At a robot's base joint, this case joins a strain wave gear's fixed ring to the outer ring of the output bearing. From the fixed ring's front face, the datum, a register of 84.99 mm stands 2 mm forward, sealed by an O-ring of 85 mm bore and 1 mm cord, and sixteen M5 screws on a 100 mm circle, the first at 11.25°, enter 10 mm; an 82 mm cup turns inside up to 23.5 mm, then a 100 mm collar up to 27.5 mm, where the bearing, 130 × 16 mm, begins. A clamping ring grips the bearing's last 2 mm with twelve M4 screws on a 139 mm circle, the first at 0°, entering 8.5 mm. Screws with 8.5 mm heads lie behind the case at a radius of 72 mm, every 30° from 45° to 315°, and must pass it lengthwise; a cover leaves 152 mm, peaks are 400 N m of torque and 802 N m of tilting, and 800 are built yearly.

Everything here is round about one axis, and the gear seat must run true to the bearing seat, so I turn the case from 6061 tube and then drill and tap it. Tilting is the hard load: 2 × 802 / (16 × 0.05) = 2005 N on the worst M5, or 141 MPa. The M5 threads are 11.6 mm deep.

The rear is 110 mm across with an 85 mm bore, which clears the cup by 1.5 mm. The outside then flares to 148 mm to surround the bearing. Inside, a 122 mm relief clears the collar and leaves a 4 mm shoulder for the outer ring. The 130.01 mm seat is 14 mm deep, so the bearing stands 2 mm proud for its clamp.

The wide end would cover the screws behind it. Twelve flutes, 10 mm wide, let their heads and a driver past, and still leave 2.5 mm of wall outside the bearing.

The model, in CadQuery:

```python
"""Gear case J1. Between the circular spline and the crossed roller bearing

The front face of the circular spline, the fixed ring, is the brief's datum and lies at z = 12.5; forward is +z.
"""

import cadquery as cq

SLIDING = 0.01  # H6 seat of an outer ring, and g5 in a crossed roller bearing
LEAD = 0.5  # lead-in chamfer
PITCH = {4: 0.7, 5: 0.8}
TAP_LEAD = 2  # pitches of thread beyond a screw's tip
SPIGOT = 1.5  # height of a pilot
REGISTER = 2  # depth of a pilot's recess

# Crossed roller bearing, and the screws of the fixed sleeve
roller_outside, roller_width = 130, 16
seal_width = 8
SEAL_STOP = 1.5
sleeve = seal_width + SEAL_STOP
sleeve_bolts = (4, roller_outside + 2 * 4 + 1, 12, 0)  # thread, circle, count, first angle
sleeve_screw = 16  # length
FLUTES = (72.5, range(15, 360, 30), 5)  # in the case and sleeve of J1, which overhang its plate's screws: radius, angles, half-width

outside = 110
spline = 14  # width of the circular spline
cup = (82, 36)  # diameter, length
bolts = (5, 100, 16, 11.25)  # of the circular spline: thread, circle, count, first angle
bolt_length = 30
collar = 4  # of the output hub, between the cup and the bearing
length = cup[1] + collar + roller_width  # To the front of the crossed roller bearing.

PLATE_RIM = 10  # the edge of a joint plate that shows beside the seam
PLATE = PLATE_RIM + 2.5
ORING_GROOVE = (1.4, 0.8)  # width, depth


def pilot_depth(thread, depth):
    return depth + 3 * PITCH[thread]


def blind_threads(bolts, depth, z, direction):
    """Tapped holes that go into the case from the height z, up (1) or down (-1)."""
    thread, circle, count, first = bolts
    spots = cq.Workplane("XY", origin=(0, 0, z)).polarArray(circle / 2, first, 360, count)
    threads = spots.circle(thread / 2).extrude(direction * depth)
    pilots = spots.circle((thread - PITCH[thread]) / 2).extrude(direction * pilot_depth(thread, depth), combine=False)
    return threads.union(pilots)


def notches(radius, angles, half_width, height, length=30):
    """Round-ended slots that run outward from a bolt circle."""
    return (
        cq.Workplane("XY")
        .polarArray(radius + length / 2, angles[0], 360, len(angles))
        .slot2D(length + 2 * half_width, 2 * half_width)
        .extrude(height)
    )


start, end = spline - SPIGOT, length - REGISTER
pilot, seat, stop = (cup[0] + 3) / 2, (roller_outside + SLIDING) / 2, length - roller_width
small, large, shoulder = outside / 2, sleeve_bolts[1] - roller_outside / 2, roller_outside / 2 - 4

section = [
    (small - 0.3, start),
    (small, start + 0.3),
    (small, start + 4),
    (large, cup[1] - 3),
    (large, end - LEAD),
    (large - LEAD, end),
    (seat + LEAD, end),
    (seat, end - LEAD),
    (seat, stop),
    (shoulder, stop),
    (shoulder, cup[1]),
    (pilot, cup[1]),
    (pilot, start + ORING_GROOVE[1]),
    (pilot + ORING_GROOVE[0], start + ORING_GROOVE[1]),
    (pilot + ORING_GROOVE[0], start),
]

# Depths of the threads for the circular spline and for the fixed sleeve
spline_depth = bolt_length + bolts[0] - PLATE - start + TAP_LEAD * PITCH[bolts[0]]
grip = REGISTER + sleeve - sleeve_bolts[0]
sleeve_depth = sleeve_screw - grip + TAP_LEAD * PITCH[sleeve_bolts[0]]

case = (
    cq.Workplane("XZ")
    .polyline(section)
    .close()
    .revolve(360, (0, 0, 0), (0, 1, 0))
    .cut(blind_threads(bolts, spline_depth, start, 1))
    .cut(blind_threads(sleeve_bolts, sleeve_depth, end, -1))
    .cut(notches(*FLUTES, height=length))
)

result = case
```
